Two wire shelves in each incubator, 4,000 a year, need a frame that holds a deck of nineteen 3.5 mm wires running front to back at 20 mm pitch, with a 5 mm cross bar under each end. The frame slides on two ledges 418 mm apart, between side walls 435 mm apart, under a hem 7 mm above the ledges; these rails end 432 mm ahead of the chamber's rear wall, which stops the shelf, and the glass door's latch reaches in to 466 mm ahead of it. Each shelf carries 12 kg, also when drawn out 200 mm, comes out without tools, and stands 70% ethanol and a 121 °C autoclave.

Drawn 200 mm, the front of the shelf hangs 220 mm ahead of the rails and carries half the load, 29.4 N on each side. A 6 mm side rod then sees 29.4 x 220 / 21.2 = 305 MPa. Soft 304 would bend, so the wire is ordered bright-drawn. The 305 is still to be tested.

The frame is one rod, bent to a closed loop and polished. Its ends are butt-welded in the middle of the back, because welding softens drawn wire and the side rods need their strength.

The sides are 433 mm apart outside, with 1 mm of play to each wall, and pass 1 mm under the hem. Front and back dip 18 mm between the rails, and the deck is welded beneath them. The rods so stand 6 mm above the wires and keep dishes from sliding off. At 455 mm deep, the frame clears the latch by 11 mm.

The part in OpenSCAD (millimetres):

```openscad
// Shelf frame. One rod, butt-welded at the back; its raised sides lie on z = 0.

$fn = 96;

ROOM_D = 480;
SHELF_W = 427;
SHELF_D = ROOM_D - 31;
SHELF_RISE = 18;
SHELF_EAR = 14;
SHELF_SLANT = 70;
SHELF_BEND = 6;
ROD = 6;
SHELF_KNEE = SHELF_W / 2 - SHELF_EAR;
SHELF_END = [
    [SHELF_KNEE - SHELF_RISE / tan(SHELF_SLANT), ROD / 2 - SHELF_RISE],
    [SHELF_KNEE, ROD / 2],
    [SHELF_W / 2, ROD / 2]
];
SHELF_HALF = [
    [0.1, SHELF_D / 2, ROD / 2 - SHELF_RISE],
    for (p = SHELF_END) [p[0], SHELF_D / 2, p[1]],
    for (p = reversed(SHELF_END)) [p[0], -SHELF_D / 2, p[1]]
];
SHELF_PATH = [
    each SHELF_HALF,
    for (p = reversed(SHELF_HALF)) [-p[0], p[1], p[2]]
];

function reversed(list) = [for (i = [len(list) - 1 : -1 : 0]) list[i]];
function unit(v) = v / norm(v);

// Stations [point, direction] along the arc that rounds corner b between a and c
function bend(a, b, c, radius) =
    let (
        u = unit(b - a),
        v = unit(c - b),
        turn = acos(u * v),
        inward = unit(v - u * (u * v)),
        start = b - u * radius * tan(turn / 2),
        steps = ceil($fn * turn / 360)
    )
    [for (i = [0 : steps])
        let (t = turn * i / steps)
        [start + radius * (sin(t) * u + (1 - cos(t)) * inward),
         cos(t) * u + sin(t) * inward]];

// Circle of points square to the direction of a station
function ring(station, r) =
    let (
        t = station[1],
        side = unit([-t[1], t[0], 0]),
        up = cross(t, side)
    )
    [for (j = [0 : $fn - 1])
        let (a = 360 * j / $fn)
        station[0] + r * (cos(a) * side + sin(a) * up)];

// Round rod along a polyline with rounded corners; no stretch may be vertical
module rod(path, d, radius) {
    last = len(path) - 1;
    stations = [
        [path[0], unit(path[1] - path[0])],
        for (i = [1 : last - 1])
            each bend(path[i - 1], path[i], path[i + 1], radius),
        [path[last], unit(path[last] - path[last - 1])]
    ];
    n = $fn;
    rings = len(stations);

    polyhedron(
        points = [for (s = stations) each ring(s, d / 2)],
        faces = [
            [for (j = [0 : n - 1]) j],
            for (i = [0 : rings - 2], j = [0 : n - 1])
                let (
                    k = (j + 1) % n,
                    a = i * n + j,
                    b = (i + 1) * n + j,
                    c = (i + 1) * n + k,
                    e = i * n + k
                )
                each [[a, b, c], [a, c, e]],
            [for (j = [n - 1 : -1 : 0]) (rings - 1) * n + j]
        ],
        convexity = 6
    );
}

rod(SHELF_PATH, ROD, SHELF_BEND);
```
